- Holds the cutting motor and its clutch on a microtome's deck, and lets the belt be tensioned.
- Datum: the motor's front face and shaft axis. The deck is 24 mm below the axis.
- Motor: 42 mm diameter, 105 mm long, running back from the datum; 25 mm spigot, four M4 threads on a 35 mm circle at 45°.
- Clutch: its flat 60 x 34 mm flange lies against the bracket's front, over the motor screws. It needs M4 threads at ±25 mm, level with the axis. Its 34 mm rotor turns in front.
- Deck: two M5 threads, ±26 mm sideways, 22 mm in front of the datum.
- Adjustment: at least 2 mm each way, sideways.
- Belt pull: 84 N, 43 mm in front of the datum, sideways and 38° upward.
- Quantity: 300 a year.

An angle of 3.04 mm steel sheet does this: laser-cut, bent once, zinc plated. The foot has to run forward. The motor's underside is only 24 - 21 = 3 mm above the deck, so a foot behind the face would touch it. In front, the foot's top lies 21 mm below the axis and clears the 17 mm rotor radius by 4 mm.

The upright has a 25.5 mm hole for the spigot and four countersunk holes, because the clutch's flange covers the motor screws and must lie flat. The two clutch holes are tapped in the sheet, which gives about four turns of M4 thread.

Two slots in the foot, 11.5 x 5.5 mm, let the bracket move 3 mm each way along the belt's sideways pull. The bracket is 74 mm wide, which leaves metal outside the slots and the clutch's ears.

The part in build123d (millimetres):

```python
"""Motor bracket. The origin is the datum; +z runs forward along the shaft, +y is up and x is sideways.

So the named ways don't fit the part as it stands: UP is forward, LEFT is up, REAR and FRONT are sideways.
"""

from math import cos, radians, sin
from build123d import *

UP = (0, 0, 1)
DOWN = (0, 0, -1)
REAR = (1, 0, 0)
FRONT = (-1, 0, 0)
LEFT = (0, 1, 0)
SIDES, CUT = (-1, 1), Mode.SUBTRACT
CLEAR = {3: 3.4, 4: 4.5, 5: 5.5, 6: 6.6}  # ISO 273 medium
THIN = 1.9
MEDIUM = 3.04
BEND_R = {THIN: 2, MEDIUM: 2.5}
DECK = 66
MOTOR_Z = 90
MOTOR_FACE = 62
MOTOR_CIRCLE = 17.5
CLUTCH_EARS = 25
BRACKET_SCREWS = [(s * 26, 84) for s in SIDES]


def at(point, way=UP, across=None):
    """A place whose z points along way."""
    return Location(Plane(point, x_dir=across, z_dir=way))


def polar(radius, angle, centre=(0, 0)):
    return centre[0] + radius * cos(radians(angle)), centre[1] + radius * sin(radians(angle))


def circle_of(radius, count=4, start=45):
    return [polar(radius, start + k * 360 / count) for k in range(count)]


def level(points, z):
    return [(x, y, z) for x, y in points]


def rod(places, way, d, length, mode=Mode.ADD):
    add([Solid.make_cylinder(d / 2, length, Plane(p, z_dir=way)) for p in places], mode=mode)


def drill(places, way, d, depth):
    rod(places, way, d, depth, CUT)


def countersink(places, way, d, depth, head=2.24):
    drill(places, way, CLEAR[d], depth)
    add([Solid.make_cone(head * d / 2, 0, head * d / 2, Plane(p, z_dir=way)) for p in places], mode=CUT)


def slot(place, length, width, depth, mode=CUT):
    """A round-ended slot or tongue, from a place down its z."""
    with BuildSketch(place) as outline:
        SlotOverall(length, width)
    extrude(outline.sketch, amount=-depth, mode=mode)


def outline(corners, plane=Plane.XY):
    """A face through corners (u, v) or (u, v, fillet); a lone number between two is the radius of an arc."""
    with BuildSketch(plane) as sketch:
        with BuildLine():
            here, radius = corners[0], 0
            for corner in [*corners[1:], corners[0]]:
                if not isinstance(corner, tuple):
                    radius = corner
                    continue
                RadiusArc(here[:2], corner[:2], radius) if radius else Line(here[:2], corner[:2])
                here, radius = corner, 0
        make_face()
        for corner in corners:
            if isinstance(corner, tuple) and len(corner) == 3:
                fillet(sketch.vertices().sort_by_distance((*corner[:2], 0))[0], corner[2])
    return sketch.sketch


def angle_section(foot, height, t):
    """Corners of a bent sheet: its upright stands on u = 0 to t, its foot runs to u = foot."""
    return [(0, 0, BEND_R[t] + t), (foot, 0), (foot, t), (t, t, BEND_R[t]), (t, height), (0, height)]


sole = DECK - MOTOR_Z
with BuildPart() as bracket:
    extrude(outline(angle_section(32, 46, MEDIUM), Plane((0, sole, 0), UP, FRONT)), amount=37, both=True)
    drill([(0, 0, 0)], UP, 25.5, MEDIUM)
    countersink(level(circle_of(MOTOR_CIRCLE), MEDIUM), DOWN, 4, MEDIUM)
    drill([(s * CLUTCH_EARS, 0, 0) for s in SIDES], UP, 4, MEDIUM)
    for x, y in BRACKET_SCREWS:
        slot(at((x, sole + MEDIUM, y - MOTOR_FACE), LEFT, REAR), 11.5, CLEAR[5], MEDIUM)  # tensions the belt

result = bracket.part
```
